We need the recess in the front of a patrol robot from which its lidar looks out. Datum: floor and body axis, y ahead.

- Shell: 5 mm wall, outside nearly an ellipse of half axes 272 mm (x) and 259 mm (y). Its opening runs from z 255 to 331, 339 mm wide below and 357 mm above, measured to sharp corners, which are then rounded R16.
- Lidar: 42 mm across, 64 mm high, 130 g, upright at y 212, with M3 threads on a 40 mm square in its foot. It must see 180° ahead; its leads go out behind.
- Two ultrasonic barrels, M16, face ahead at x ±120, z 293.
- A sensor mount is glued to the recess's rear face, at y 167. Its beams need 26 × 14 mm clear at x ±66, z 315.

Indoor use, wiped clean, visible from outside. 120 a year. Our moulds are two-part, without slides.

The recess is about 90 mm deep in the middle, too deep to draw with a 5 mm formed shell, so it is a separate ABS moulding, painted with the body. Everything pulls along y: 3 mm walls, 0.6° of draft, and inside corners of R1.5 at the back. The holes for barrels, leads and beams lie in the back wall and come out of the mould. The four lidar screw holes cross the pull, so they are drilled afterwards, which saves a slide.

A rim lies flush in the shell's opening. Its draft widens the gap round it from about 0.5 mm at the ends to 1.1 mm in the middle. Behind it a flange 3 mm thick laps the wall by 8 mm for glue. The slot is about 345 mm wide at most. The curved skin has fallen back behind y 212 at its ends, so the lidar sees the full half circle. At the lidar the slot is 67 mm high, which leaves about 3 mm over it.

The part in CadQuery (millimetres):

```python
"""Lidar pocket. The origin is on the floor, on the body's axis; ahead is -y here."""

import math
import cadquery as cq

OGIVE = [(40, 263), (400, 276), (700, 285), (920, 289), (1130, 276), (1300, 229), (1430, 162), (1531, 88), (1560, 62)]  # height, half width
BELLY_X, BELLY_Y = 289, 275  # half width and half length; every section is this oval
WALL = 5  # formed ABS
GAP = 0.4  # round a fitting in its window, before the draft widens it
BOND = 0.15  # glue line
FLANGE, LAP = 3, 8  # bonding flange of the pocket: thickness and width
BEHIND = WALL + BOND  # depth of whatever is bonded behind the wall
DRAFT = 0.6  # of the moulded fittings
CORNER, ROOT_R = FLANGE / 2, FLANGE / 4  # their inside corners; those at flanges and ribs clear the shell's edge and leave no lump
REACH = 400  # further out than any face of the skin
SLOT_SPAN = (191, 261)
RIM = 4  # the lidar slot is too deep to form with the shell, so it is a moulding with this flush rim
SLOT_Z, SLOT_H, SLOT_TOP, SLOT_BOTTOM, SLOT_R = 293, 68, 348, 332, 12  # lidar slot
SLOT_Y = 170  # its back wall
LIDAR_Y, LIDAR_PITCH = 212, 40
PROBE_X, PROBE_D = 120, 16  # single ultrasonic sensors
DROP_X, DROP_Z, DROP_WEDGE = 60, 323, 14  # seats of the two sensors on the glued mount, which look down at the floor, and how far these lie behind the wall
DROP_DIP, DROP_TOE = 27, 20  # degrees below level, and outward
DROP_WINDOW = (26, 14)
LIDAR_LEAD_Z = SLOT_Z - SLOT_H / 2 + 9  # where its leads leave


def polar(radius, degrees):
    return (radius * math.cos(math.radians(degrees)), radius * math.sin(math.radians(degrees)))


def oval(z, across, along):
    """A level oval section, by its half axes."""
    points = [cq.Vector(-across * x, along * y, z) for x, y in (polar(1, 7.5 + 15 * k) for k in range(24))]
    return cq.Wire.assembleEdges([cq.Edge.makeSpline(points, periodic=True, parameters=list(range(25)))])


def hull(inset=0):
    """The bullet, this far inside its outer face."""
    line = cq.Edge.makeSpline([cq.Vector(r, z, 0) for z, r in OGIVE])
    sections = []
    for k in range(15):
        spot, way = line.positionAt(k / 14), line.tangentAt(k / 14)
        across, z = spot.x - way.y * inset, spot.y + way.x * inset
        sections.append(oval(z, across, across * (BELLY_Y - inset) / (BELLY_X - inset)))
    return cq.Workplane(obj=cq.Solid.makeLoft(sections))


def grown(outline, by):
    return outline.offset2D(by)[0]


def front(distance):
    """A plane that looks ahead, this far off the middle of the body."""
    return cq.Workplane("XZ", origin=(0, -distance, 0))


def tapered(outline, start, end):
    """An outline carried from one distance off the middle of the body to another; it narrows by the draft."""
    narrow = grown(outline, -abs(end - start) * math.tan(math.radians(DRAFT)))
    wires = [outline.moved(front(start).plane.location), narrow.moved(front(end).plane.location)]
    return cq.Workplane(obj=cq.Solid.makeLoft(wires, True))


def round_ended(outline, start, end, radius):
    """A tapered solid whose narrow end has a round edge."""
    return tapered(outline, start, end).faces(">Y").edges().fillet(radius)


def roots(part):
    """The loops round whatever rises from the middle of a face."""
    return [loop for face in part.faces().vals() for loop in face.innerWires()]


def moulded_fitting(window, span, keep, lap=LAP):
    """A fitting with draft and one wall throughout, rounded on both sides of its flange. Of what lies deeper, keep stays."""
    root, crown = span
    plug = tapered(grown(window, -GAP), root, crown + 1).intersect(hull(0))
    plug = plug.union(tapered(grown(window, lap), crown, root - 30).intersect(hull(BEHIND)))
    plug = plug.newObject([edge for loop in roots(plug) for edge in loop.Edges()]).fillet(ROOT_R)
    plug = plug.cut(hull(BEHIND + FLANGE).cut(keep))
    inner = min(roots(plug), key=lambda loop: loop.Length())
    return plug.newObject(inner.Edges()).fillet(ROOT_R)


def shield(top, bottom, low, high, radius):
    """Four sides that narrow downward, with round corners."""
    points = [(-top / 2, high), (-bottom / 2, low), (bottom / 2, low), (top / 2, high)]
    outline = cq.Wire.makePolygon([cq.Vector(x, y, 0) for x, y in points], close=True)
    return outline.fillet2D(radius, outline.Vertices())


def lidar_window():
    return grown(shield(SLOT_TOP, SLOT_BOTTOM, SLOT_Z - SLOT_H / 2, SLOT_Z + SLOT_H / 2, SLOT_R), RIM)


def drop_windows():
    """Where the two beams pass the slot's back wall."""
    run = DROP_WEDGE + FLANGE / 2  # from the seats to the middle of the wall
    toe, dip = math.radians(DROP_TOE), math.radians(DROP_DIP)
    x = DROP_X + run * math.tan(toe)
    z = DROP_Z - run * math.tan(dip) / math.cos(toe)
    return [(x, z), (-x, z)]


def lidar_slot(by=0):
    return round_ended(grown(lidar_window(), by - RIM), SLOT_SPAN[1], SLOT_Y - by, CORNER + by)


def lidar_moulding():
    pocket = moulded_fitting(lidar_window(), SLOT_SPAN, lidar_slot(FLANGE)).cut(lidar_slot())
    probes = (
        front(SLOT_Y)
        .pushPoints([(PROBE_X, SLOT_Z), (-PROBE_X, SLOT_Z)])
        .circle(PROBE_D / 2 + 0.1)
        .extrude(2 * FLANGE, both=True)
    )
    leads = front(SLOT_Y).center(0, LIDAR_LEAD_Z).circle(6).extrude(2 * FLANGE, both=True)  # the lidar's leads
    windows = cq.Sketch().push(drop_windows()).rect(*DROP_WINDOW).reset().vertices().fillet(4).reset()
    beams = front(100).placeSketch(windows).extrude(REACH)
    return pocket.cut(probes).cut(leads).cut(beams)


# on the slot's floor
lidar_screws = (
    cq.Workplane("XY", origin=(0, -SLOT_SPAN[1], SLOT_Z - SLOT_H / 2))
    .transformed(rotate=(DRAFT, 0, 0))
    .center(0, SLOT_SPAN[1] - LIDAR_Y)
    .rect(LIDAR_PITCH, LIDAR_PITCH, forConstruction=True)
    .vertices()
    .circle(1.7)
    .extrude(2 * FLANGE, both=True)
)

result = lidar_moulding().cut(lidar_screws)
```
